The heat sink of a wall-hung solar inverter closes a window in the back of the sealed electronics case, and this seal keeps rain and dust out round it, to IP65, outdoors. It lies in a groove in the sink's 400 × 330 mm face, 8 mm wide and 2 mm deep, whose middle line is a 388 × 318 mm rectangle with corners of radius 8, centred on the sink; a flat painted aluminium wall 2 mm thick bears on that face and closes the groove, drawn up by sixteen M4 screws that all stand inside the seal's line, at most 93 mm apart. The sink may reach 80 °C, and 20,000 seals are needed a year.

The wall is only 2 mm thick and its screws stand up to 93 mm apart, so the seal must be soft. Foam that pushes back with an assumed 0.1 MPa loads the joint with 0.1 × 1,398 × 5 = 700 N, or 44 N a screw. Solid rubber squeezed as far would push many times harder and bow the wall between screws. The grade has to keep its spring at 80 °C.

The foam is 3 mm thick in a groove 2 deep, so it is squeezed by a third when the sink meets the wall. That contact sets the squeeze, whatever the torque.

The band is 5 mm wide, with 1.5 free on each side. Its section of 15 mm² is less than the groove's 16, so the foam can't hold the sink off the wall.

It is die-cut from sheet as one closed frame, 393 × 323 outside. That wastes the sheet's middle but leaves no butt joint.

The model, in build123d:

```python
"""Sink gasket."""

from build123d import *

SINK_W = 400
SINK_L = 330
SEAL_INSET = 6
SEAL_CORNER = 8
SEAL_W = 5
SEAL_T = 3
SEAL_LINE = (SINK_W - 2 * SEAL_INSET, SINK_L - 2 * SEAL_INSET)
width = SEAL_LINE[0] + SEAL_W
height = SEAL_LINE[1] + SEAL_W
band = SEAL_W
corner = SEAL_CORNER + SEAL_W / 2
t = SEAL_T

with BuildPart() as gasket:
    with BuildSketch():
        RectangleRounded(width, height, corner)
        RectangleRounded(width - 2 * band, height - 2 * band, corner - band, mode=Mode.SUBTRACT)
    extrude(amount=t)

result = gasket.part
```
